Each robot has two wiring boxes, one on the turret and one on the forearm. Design one body that serves both places; separate plates will close its ends and a lid its top.

The box sits on a flat casting pad, 360 x 172 mm, and may stand 90 mm high. Origin: the pad's middle, x lengthwise. The pad has M6 threads at (±120, ±73) for the lid's posts, (15, ±68) and (-74, ±68) for terminal blocks, and (100, -70) for earth. Cables come through a 70 x 76 mm window in the casting at (105, 0).

On the turret a circuit board also needs four press-in spacers of 4.2 mm, 74 x 94 mm apart, about (-128, 0). End plates are 2 and 3 mm thick. The box must be watertight to IP65 and ride a fast-moving arm. 600 a year.

Two bends make floor and both long walls from a single sheet, so the only seams are at the ends. The sheet is 2 mm DC01, laser-cut and folded: it bends without cracking, welds tight and takes paint. Posts through the floor carry the lid, so the walls needn't be thicker.

The tray is 172 mm wide and 90 mm high, with 4 mm outside radii at the bends. It is 356 mm long; with the end plates that makes 361 mm, so the thicker one stands 1 mm past the pad. The walls' top edges are level, as the lid's gasket presses on them.

Each 6.6 mm floor hole matches an M6 thread in the pad, and the window repeats the casting's. The board's four 4.2 mm holes are cut in both trays. On the forearm they stay empty and lie against the solid pad, bedded in sealant. That keeps one part number for 600 pieces.

The model, in build123d:

```python
"""Junction tray."""

import math
from typing import NamedTuple
from build123d import *

STOCK = 3
LEAD, MILL_R = 0.5, 10  # lead-in chamfer; corner radius of a milled flat
PITCH = {3: 0.5, 4: 0.7, 5: 0.8, 6: 1, 8: 1.25, 10: 1.5, 12: 1.75, 16: 2, 20: 2.5}
TAP_DRILL = {3: 2.5, 4: 3.3, 5: 4.2, 6: 5, 8: 6.8, 10: 8.5, 12: 10.2, 16: 14, 20: 17.5}
CLEARANCE = {3: 3.4, 4: 4.5, 5: 5.5, 6: 6.6, 8: 9, 10: 11, 12: 13.5, 16: 17.5}
COUNTERBORE = {5: 10, 6: 11, 8: 15, 10: 18, 12: 20, 16: 26}
POINT = 0.36
BIG_POINT = 0.6
SHEET_T = 2
JUNCTION_SIZE, JUNCTION_POSTS, JUNCTION_WINDOW, WINDOW_X = (360, 172, 90), (240, 146), (70, 76), 105
TERMINAL_X = 15
TERMINAL_SCREWS = 136
SIGNAL_FOOT_X = -74
TRAY_EARTH_SPOT = (100, -70)
BOARD_X = -128
BOARD_HOLES = (74, 94)


def up(x=0, y=0, z=0):
    return Plane((x, y, z), (1, 0, 0), (0, 0, 1))


def fore(x=0, y=0, z=0):
    return Plane((x, y, z), (0, 1, 0), (1, 0, 0))


def corners(width, height, centre=(0, 0)):
    return [(centre[0] + i * width / 2, centre[1] + j * height / 2) for i, j in ((1, 1), (-1, 1), (-1, -1), (1, -1))]


def outline_of(points, at=Plane.XY):
    """A polygon's sketch; a third number rounds that corner."""
    area = sum(a[0] * b[1] - a[1] * b[0] for a, b in zip(points, [*points[1:], points[0]]))
    with BuildSketch(at) as sketch:
        Polygon(*[p[:2] for p in points[::1 if area > 0 else -1]], align=None)
        for p in points:
            if len(p) > 2:
                fillet(sketch.vertices().sort_by_distance((*p[:2], 0))[0], p[2])
    return sketch.sketch


def turned(profile, at=Plane.XY, mode=Mode.ADD):
    """Revolves (radius, height) points about the normal of a plane."""
    revolve(outline_of(profile, Plane(at.origin, at.x_dir, -at.y_dir)), Axis(at.origin, at.z_dir), mode=mode)


def sleeve(bore, d, start, end, at=Plane.XY, mode=Mode.ADD):
    turned([(bore / 2, start), (d / 2, start), (d / 2, end), (bore / 2, end)], at, mode)


def prism(outline, at, amount, mode=Mode.ADD, taper=0):
    extrude(outline_of(outline, at), amount, dir=at.z_dir, taper=taper, mode=mode)


def oblong(width, length, radius, centre=(0, 0)):
    return [(*p, radius) for p in corners(width, length, centre)]


class Seat(NamedTuple):
    """A milled round face with the wall round it. at: its floor; core: the cast hole or island in its middle."""
    at: Plane
    d: float
    height: float
    core: float = 0
    island: bool = False


class Bore(NamedTuple):
    """A finished bore with a lead-in. at: its mouth; core: the hole in its floor, None if it runs through."""
    at: Plane
    d: float
    depth: float
    core: float = None
    lead: tuple = (LEAD, 45)  # its width, and its angle to the axis

    @property
    def lead_depth(self):
        return self.lead[0] / math.tan(math.radians(self.lead[1]))


class Flat(NamedTuple):
    """A milled oblong face on a pad."""
    at: Plane
    width: float
    length: float
    height: float = 2 * STOCK


class Holes(NamedTuple):
    """Drilled holes. at: their mouths. kind: drill, ream or tap (d is the thread); recess: counterbore (d, depth); sink: countersink."""
    at: Plane
    spots: list
    d: float
    depth: float
    kind: str = "drill"
    through: bool = False
    recess: tuple = None
    sink: float = 0
    fine: float = 0
    point: float = POINT

    @property
    def pitch(self):
        return self.fine or PITCH[self.d]

    @property
    def drill(self):
        return self.d if self.kind != "tap" else self.d - self.fine if self.fine else TAP_DRILL[self.d]

    @property
    def drilled(self):
        return self.depth + (1 if self.through else 3 * self.pitch if self.kind == "tap" else 0)

    def places(self, offset=0):
        return [self.at.offset(offset).location * Pos(x, y) for x, y in self.spots]


def cleared(at, spots, size, depth, recess=0):
    return Holes(at, spots, CLEARANCE[size], depth, through=True, recess=(COUNTERBORE[size], recess) if recess else None)


def cutters(f):
    """What the tools sweep for one feature."""
    with BuildPart() as cut:
        if isinstance(f, Seat):
            sleeve(f.core if f.island else 0, f.d, 0, f.height)
        elif isinstance(f, Bore):
            turned([(0, 1), (f.d / 2 + f.lead[0], 1), (f.d / 2 + f.lead[0], 0), (f.d / 2, -f.lead_depth), (f.d / 2, -f.depth), (0, -f.depth)])
        elif isinstance(f, Flat):
            prism(oblong(f.width, f.length, MILL_R), up(), f.height)
        else:
            r, core = f.d / 2, f.drill / 2
            if f.recess:
                mouth = [(f.recess[0] / 2, 0.5), (f.recess[0] / 2, -f.recess[1]), (r, -f.recess[1])]
            else:
                mouth = [(f.sink / 2, 0.5), (f.sink / 2, 0), (r, r - f.sink / 2)] if f.sink else [(r, 0.5)]
            if f.through:
                foot = [(r, -f.drilled), (0, -f.drilled)]
            else:
                foot = [(r, -f.depth), *([(core, -f.depth), (core, -f.drilled)] if f.kind == "tap" else []), (0, -f.drilled - (f.point if f.d <= 26 and f.kind != "ream" else BIG_POINT) * core)]
            turned([(0, 0.5), *mouth, *foot])
    return [place * cut.part.solid() for place in (f.places() if isinstance(f, Holes) else [f.at.location])]


def machine(*features):
    """Cuts seats, bores, flats and holes into the part being built."""
    add([solid for f in features for solid in cutters(f)], mode=Mode.SUBTRACT)


TERMINAL_WINDOW = oblong(*JUNCTION_WINDOW, 12, (WINDOW_X, 0))
TERMINAL_SPOTS, SIGNAL_SPOTS = ([(x, way * TERMINAL_SCREWS / 2) for way in (1, -1)] for x in (TERMINAL_X, SIGNAL_FOOT_X))
JUNCTION_SPOTS = [*corners(*JUNCTION_POSTS), *TERMINAL_SPOTS, *SIGNAL_SPOTS, TRAY_EARTH_SPOT]
BEND = 2 * SHEET_T  # outside radius
TRAY_LENGTH, BOARD_SPOTS = JUNCTION_SIZE[0] - 2 * SHEET_T, corners(*BOARD_HOLES, (BOARD_X, 0))
TRAY_HOLES = [cleared(up(z=SHEET_T), JUNCTION_SPOTS, 6, SHEET_T), Holes(up(z=SHEET_T), BOARD_SPOTS, 4.2, SHEET_T, through=True)]

with BuildPart() as tray:
    for wall, mode in ((0, Mode.ADD), (SHEET_T, Mode.SUBTRACT)):
        half, top = JUNCTION_SIZE[1] / 2 - wall, JUNCTION_SIZE[2]
        prism([(half, top), (-half, top), (-half, wall, BEND - wall), (half, wall, BEND - wall)], fore(-TRAY_LENGTH / 2), TRAY_LENGTH, mode)
    prism(TERMINAL_WINDOW, up(), SHEET_T, Mode.SUBTRACT)
    machine(*TRAY_HOLES)

result = tray.part
```
